Once a vise's 9 mm handle rod has been slid through its 9.4 mm cross hole, this knob closes the end so that it cannot come out, and gives the palm something to push on with 150 N. It seats on the rod's shoulder, the datum, over a 5 mm spigot that ends 10 mm further out and is spread there into a 90 degree cone 6.2 mm across. Anything up to 20 mm beyond the shoulder still clears the bench when the rod turns, and 20,000 a year are wanted for damp sheds and oily hands.

The palm wants a round shape, and the rivet wants a flat face at each end. So the knob is a 14 mm ball cut to a length of 10 mm.

The ball's centre lies 4.5 mm from the shoulder. That leaves a back face 10.7 mm across, wider than both the 9 mm rod and the 9.4 mm hole it must not enter. The outer face is smaller, 8.7 mm, and still surrounds the rivet.

The 5.1 mm bore slips over the spigot. A 90 degree countersink to 6.2 mm gives the spread metal a cone to lock into, and the rivet ends flush with nothing to catch the hand.

Soft cold-heading steel C10C can be formed and pierced on a header with little waste. It is chrome plated before fitting, since only the bare spigot is deformed afterwards.

CAD program (FreeCAD, mm):

```python
"""Handle ball. Its riveted face lies on z = 0."""

import FreeCAD as App
import Part
from FreeCAD import Vector

HANDLE_SPIGOT = 5
BALL_D, BALL_BACK, BALL_L = 14, 4.5, 10
SPIGOT_PLAY, RIVET_SINK = 0.1, 0.6

ball = Part.makeSphere(BALL_D / 2, Vector(0, 0, BALL_BACK - BALL_L))
ball = ball.common(Part.makeCylinder(BALL_D, BALL_L, Vector(0, 0, -BALL_L)))

hole = Part.makeCylinder((HANDLE_SPIGOT + SPIGOT_PLAY) / 2, BALL_L, Vector(0, 0, -BALL_L))
sink_r = HANDLE_SPIGOT / 2 + RIVET_SINK
sink = Part.makeCone(0, sink_r, sink_r, Vector(0, 0, -sink_r))  # 90 degrees
ball = ball.cut(hole).cut(sink)

result = ball
Part.show(result)
```
